- Beds a flat-bottomed video transmitter on top of an aircraft's round tail tube and leads its cables inside.
- Datum: the tube's axis, at the centre of the cable hole.
- Tube: 32 mm outside, 0.8 mm wall, with an 8 mm hole in its top.
- Transmitter: 24 mm wide, 38 g, reaching from 56 mm behind the hole to 10 mm ahead of it. It is taped down and must come off for repair.
- Two cables, 2.2 and 1.2 mm thick, pass through the hole and must not chafe on it.
- An aerial mount on the tube's left side reaches 4 mm above the axis; stay clear of it.
- 8 g landings, vibration, rain and sun.
- Quantity: 30 a year.

A flat seat above, a hollow bed below and a cable guard belong in one piece, so sintered nylon suits it.

The block is 30 × 74 mm, a little larger than the transmitter, which gives the tape a full face. Its top is 19 mm above the tube's axis, leaving 3 mm over the crown. The underside is hollowed to 32.1 mm for a 0.05 mm glue line. Its sides end 8 mm above the axis, clear of the aerial mount.

The thin tube wall would cut into the cables. A 7.6 mm spigot therefore lines the 8 mm hole and reaches about 2 mm past the wall. Its 5.6 mm bore passes both cables.

The part in build123d (millimetres):

```python
"""Transmitter saddle.

x runs to the right, y forward and z up from the tube's axis. The centre of the cable hole lies at y = -282, not at the origin.
"""

from build123d import *

GLUE = 0.1  # bond line, and the play of a bonded seat
BOOM_D = 32
VIDEO_Y = (-340, -266)
VIDEO_Z = 19
VIDEO_LEAD_Y = -282
VIDEO_LEAD_HOLE = 8


def station(y):
    """Across the aeroplane; it faces aft."""
    return Plane.XZ.offset(-y)


def level(z):
    return Plane.XY.offset(z)


def oblong(plane, x0, x1, y0, y1, radius=0):
    with BuildSketch(plane) as sketch:
        with Locations(((x0 + x1) / 2, (y0 + y1) / 2)):
            Rectangle(abs(x1 - x0), abs(y1 - y0))
        if radius:
            fillet(sketch.vertices(), radius)
    return sketch.sketch


def discs(plane, diameter, *centres):
    with BuildSketch(plane) as sketch:
        with Locations(*(centres or [(0, 0)])):
            Circle(diameter / 2)
    return sketch.sketch


CUT = Mode.SUBTRACT

with BuildPart() as saddle:
    extrude(oblong(level(8), -15, 15, *VIDEO_Y, 3), VIDEO_Z - 8)
    extrude(discs(station(VIDEO_Y[1]), BOOM_D + GLUE), VIDEO_Y[1] - VIDEO_Y[0], mode=CUT)
    extrude(discs(level(VIDEO_Z), VIDEO_LEAD_HOLE - 0.4, (0, VIDEO_LEAD_Y)), -6)  # lines the boom's hole as a grommet
    extrude(discs(Plane.XY, VIDEO_LEAD_HOLE - 2.4, (0, VIDEO_LEAD_Y)), VIDEO_Z, mode=CUT)

result = saddle.part
```
